Output shaft of a small servo, 0.40 N m at stall. Datum: underside of its teeth, z = 0.

- Driven by a nylon pinion: 10 teeth, module 0.5, 25 deg, shifted +0.4 module, z 0 to 4.9, 10.4 mm away. Above it, a 13.4 mm wheel turns on the same axis, z 4.9 to 7.5.
- A 14.5 mm wheel on that axis ends at z -2.3.
- Housing: 16.8 mm across.
- Lower bearing: fixed 5.4 mm tube of glass-filled nylon, top z 1. Upper bearing: plain nylon, 6.06 mm bore, z 7.8 to 9.9.
- Sensor: 3.2 mm shaft with flats 2.2 apart, rising through the tube to z 3.9; no play allowed.
- End stops, 98 deg each way from centre: fixed shoulders from 4.4 mm radius outward, above z 5; ceiling z 7.8.
- Arm: standard 25-tooth, 5.9 mm spline, z 11 to 14.2; 2.6 x 10 mm screw, head seated at z 15.1.
- Greased, damp, up to 50 °C; 100,000 a year.

Gear, shaft, spline and stop lug are one acetal moulding, so no joint between teeth and spline has to carry the 0.40 N m. Acetal slides well on nylon and changes little in damp air. The glass in the tube would wear the acetal if it ran dry, so the tube must be greased.

The 31 teeth measure 16.4 mm over their tips, about the most the housing allows. They are 4.6 mm wide for a load of 400 / 7.75 = 52 N. A 1.8 mm web, recessed on both sides, avoids a thick disc that would sink.

The shaft is 7 mm thick beside the neighbouring wheel, then steps to a 6 mm journal. At the spline's 5.4 mm root, with the screw in place, the torque gives about 14 MPa in shear.

The hub's 5.46 mm bore turns on the tube. Above it, four small ribs in the slot crush by 0.05 mm each on the sensor's flats and take out the play. The screw's tip stops at z 5.1, above the sensor's shaft.

The lug reaches 6.6 mm radius, overlapping the shoulders by 2.2 mm.

The part in CadQuery (millimetres):

```python
"""Output gear. z = 0 is the underside of the teeth."""

import cadquery as cq
from math import acos, cos, degrees, pi, radians, sin, tan

DRAFT = 0.5
SLOPE = tan(radians(DRAFT))
LEAD_IN = 0.3
ROOT_R = 0.3
PLAY, END_PLAY = 0.16, 0.25  # across and along the slot for the sensor's shaft
OUTPUT_CENTRES = 10.4
MODULE, PINION, WHEEL, ANGLE = 0.5, 10, 31, 25  # tooth roots at 0.40 N m: 45 MPa in the nylon pinion, 49 in the acetal wheel
SHIFT, THINNING, BACKLASH = 0.4, 0.03, 0.1  # shift and thinning are the pinion's
JOURNAL_PLAY = 0.06
SHAFT_END_PLAY = 0.1
GATE_WELL_D, GATE_WELL_H = 1.5, 0.3  # a well round each pin gate keeps its pip below the face
OUTPUT_GATE_R = 3.3
FIRST_Z = 0.3
FIRST_H = 3.5
THIRD_Z = FIRST_Z + FIRST_H
OUTPUT_Z, OUTPUT_FACE, OUTPUT_RIM_D, OUTPUT_WEB = THIRD_Z, 4.6, 11.4, 1.8
OUTPUT_HUB_D, OUTPUT_HUB_Z, SHAFT_D, JOURNAL_D = 7.8, 2, 7, 6
LUG_W, LUG_R, LUG_TOP = 3, 6.6, 10.7
SLOT_RIB_R, SLOT_RIB_PITCH, SLOT_SQUEEZE = 0.3, 1.7, 0.05  # four crush ribs grip the potentiometer's flats
SPLINE_TEETH, SPLINE_D, SPLINE_ROOT_D, SPLINE_H, SPLINE_TOP = 25, 5.9, 5.4, 3.2, 18  # the usual 25-tooth servo spline
BUSH_H = 2.1
BUSH_TOP = 13.7
DECK_BOSS_D = 5.4
DECK_BOSS_H = 4.8
HORN_ANGLE = 41
HORN_PILOT_D = 2.2
POT_SHAFT_D = 3.2
POT_FLATS = 2.2
POT_TOP = 7.7


def level(z):
    return cq.Workplane("XY", origin=(0, 0, z))


def polar(radius, angle):
    return radius * cos(radians(angle)), radius * sin(radians(angle))


def round_form(*corners):
    """A body of revolution about z through (diameter, z) corners, closed on the axis."""
    points = [(0, corners[0][1]), *[(d / 2, z) for d, z in corners], (0, corners[-1][1])]
    return cq.Workplane("XZ").polyline(points).close().revolve(360, (0, 0, 0), (0, 1, 0))


def involute(angle):
    return tan(angle) - angle


def wheel_plan(toward):
    """Involute spur teeth with round roots; the wheel takes the shift that the centre distance leaves over."""
    alpha, teeth = radians(ANGLE), PINION + WHEEL
    working = acos(MODULE * teeth / 2 * cos(alpha) / OUTPUT_CENTRES)
    both = teeth * (involute(working) - involute(alpha)) / (2 * tan(alpha))
    shift, thinning = both - SHIFT, BACKLASH - THINNING
    pitch = MODULE * WHEEL / 2
    base, tip, root = pitch * cos(alpha), pitch + MODULE * (1 + shift), pitch - MODULE * (1.25 - shift)
    foot = root + 0.25 * MODULE
    middle, step = (foot + tip) / 2, 360 / WHEEL

    def half(r):
        return degrees((pi / 2 + 2 * shift * tan(alpha) - thinning) / WHEEL + involute(alpha) - involute(acos(base / r)))

    tooth_at = toward + step / 2
    plan = cq.Workplane("XY").moveTo(*polar(foot, tooth_at - half(foot)))
    for k in range(WHEEL):
        at = tooth_at + k * step
        plan = (
            plan.threePointArc(polar(middle, at - half(middle)), polar(tip, at - half(tip)))
            .lineTo(*polar(tip, at + half(tip)))
            .threePointArc(polar(middle, at + half(middle)), polar(foot, at + half(foot)))
            .threePointArc(polar(root, at + step / 2), polar(foot, at + step - half(foot)))
        )
    return plan.close()


def spline_points(tooth_at):
    step = 360 / SPLINE_TEETH
    tooth = ((SPLINE_ROOT_D, -0.4), (SPLINE_D, -0.1), (SPLINE_D, 0.1), (SPLINE_ROOT_D, 0.4))
    return [polar(d / 2, tooth_at + (k + part) * step) for k in range(SPLINE_TEETH) for d, part in tooth]


hub, thrust, shoulder, top = OUTPUT_HUB_Z - OUTPUT_Z, DECK_BOSS_H - OUTPUT_Z, BUSH_TOP - BUSH_H - SHAFT_END_PLAY - OUTPUT_Z, SPLINE_TOP - OUTPUT_Z
recess, neck = (OUTPUT_FACE - OUTPUT_WEB) / 2, top - SPLINE_H

gear = wheel_plan(0).extrude(OUTPUT_FACE)
for z in (0, OUTPUT_FACE - recess):
    gear = gear.cut(level(z).circle(OUTPUT_RIM_D / 2).extrude(recess))
gear = gear.union(round_form((OUTPUT_HUB_D - 0.1, hub), (OUTPUT_HUB_D, recess)))
gear = gear.union(round_form((SHAFT_D, recess), (SHAFT_D - 0.15, shoulder), (JOURNAL_D, shoulder), (JOURNAL_D, neck)))
gear = (
    gear.edges("%CIRCLE")
    .filter(lambda e: any(abs(e.Center().z - z) < 0.001 for z in (recess, OUTPUT_FACE - recess)))
    .fillet(ROOT_R)
)

spline = level(neck).polyline(spline_points(HORN_ANGLE)).close().extrude(SPLINE_H)
spline = spline.intersect(round_form((JOURNAL_D, neck), (JOURNAL_D, top - 0.45), (JOURNAL_D - 0.9, top)))
gear = gear.union(spline)

# Stop lug, pointing away from the nylon pinion at centre
lug = (
    level(OUTPUT_FACE - recess)
    .center(-(LUG_R + JOURNAL_D / 2) / 2, 0)
    .rect(LUG_R - JOURNAL_D / 2, LUG_W)
    .extrude(LUG_TOP - OUTPUT_Z - OUTPUT_FACE + recess, taper=DRAFT)
)
gear = gear.union(lug)

# Bore for the fixed tube, slot for the potentiometer's flats, pilot for the horn's screw
bore_d = DECK_BOSS_D + JOURNAL_PLAY
gear = gear.cut(round_form((bore_d + 2 * LEAD_IN, hub), (bore_d, hub + LEAD_IN), (bore_d, thrust)))

well = round_form((GATE_WELL_D, hub), (GATE_WELL_D - GATE_WELL_H, hub + GATE_WELL_H))
for angle in (0, 120, 240):
    gear = gear.cut(well.translate((*polar(OUTPUT_GATE_R, angle), 0)))

slot_h = POT_TOP - DECK_BOSS_H + END_PLAY
slot = level(thrust).circle((POT_SHAFT_D + PLAY) / 2).extrude(slot_h)
slot = slot.intersect(level(thrust).rect(POT_FLATS + PLAY, 2 * POT_SHAFT_D).extrude(slot_h))
ribs = (
    level(thrust)
    .rarray(POT_FLATS + 2 * (SLOT_RIB_R - SLOT_SQUEEZE), SLOT_RIB_PITCH, 2, 2)
    .circle(SLOT_RIB_R)
    .extrude(slot_h)
)
gear = gear.cut(slot.cut(ribs))

gear = gear.cut(
    round_form((HORN_PILOT_D + 2 * LEAD_IN, top), (HORN_PILOT_D, top - LEAD_IN), (HORN_PILOT_D - 2 * SLOPE * (top - thrust), thrust))
)

result = gear
```
